Two folding support legs hang at each end of a demolition machine, between a rear plate on the chassis and this front plate, 158 mm away. Taking the machine's centre line and the floor as datum, the legs turn on 30 mm pins at x ±150, y 150, and their cylinders push from 30 mm pins at x ±90, y 290. A stalled cylinder puts up to 39 kN on each of this plate's pin holes. Four M16 bolts at x ±40, y 138 and 200 pass through to the chassis, and a 160 x 120 mm hollow section centred on y 169 joins the plates. The plate faces outward and gets knocked by rubble. We need 500 a year.

The four pins set the shape: a flat plate whose outline runs like a tight band round them, with radii of 48 mm below and 52 mm above. It has no inside corners where a crack could start.

It is laser-cut from 12 mm S355. At 39 kN a 30 mm pin bears on it with 39,000 / (30 x 12) = 108 MPa. Round a leg's pin 33 mm of metal remain on each side, so the section there sees 39,000 / (2 x 33 x 12) = 49 MPa.

The pin holes are reamed in line with those of the rear plate after the hollow section is welded in, because welding would pull finished holes out of line. Holes cut at the finished 30 mm would leave the reamer nothing to cut, so the laser cuts them at 28 mm, and the rear plate's designer is asked for 28 mm holes too. After welding they are bored in line to 29.7 mm, since a reamer takes only a few tenths and would follow a hole that has moved. The M16 bolts get 17.5 mm clearance holes. The cylinders' four hoses come through a 50 mm hole in the rear plate, on the centre line at y 265. No hose passes this plate, and a matching hole here would let rubble strike them, so the plate is closed there. The outer edge is brushed before painting, since hands meet it.

The part in OpenSCAD (millimetres):

```openscad
// Bracket plate.

$fn = 96;

CLEAR_16 = 17.5;
PIN = 30;
PIN_STOCK = 2;  // the laser leaves this much of a pin hole's diameter for boring and reaming after welding
BRACKET_T = 12;
BRACKET_BOLTS = [for (x = [-40, 40], y = [138, 200]) [x, y]];
LEG_PIVOT = [150, 150];
LEG_CYLINDER_BASE = [90, 290];
eps = 0.01;

bracket_pins = [for (p = [LEG_PIVOT, LEG_CYLINDER_BASE], side = [-1, 1]) [side * p.x, p.y]];

module outline() {
    hull()
        for (side = [-1, 1]) {
            translate([side * LEG_PIVOT.x, LEG_PIVOT.y])
                circle(r = 48);
            translate([side * LEG_CYLINDER_BASE.x, LEG_CYLINDER_BASE.y + 10])
                circle(r = 52);
        }
}

module holes(d, places) {
    for (p = places)
        translate([p.x, p.y, -eps])
            cylinder(d = d, h = BRACKET_T + 2 * eps);
}

module bracket_plate() {
    difference() {
        linear_extrude(height = BRACKET_T)
            outline();
        holes(PIN - PIN_STOCK, bracket_pins);
        holes(CLEAR_16, BRACKET_BOLTS);
    }
}

bracket_plate();
```
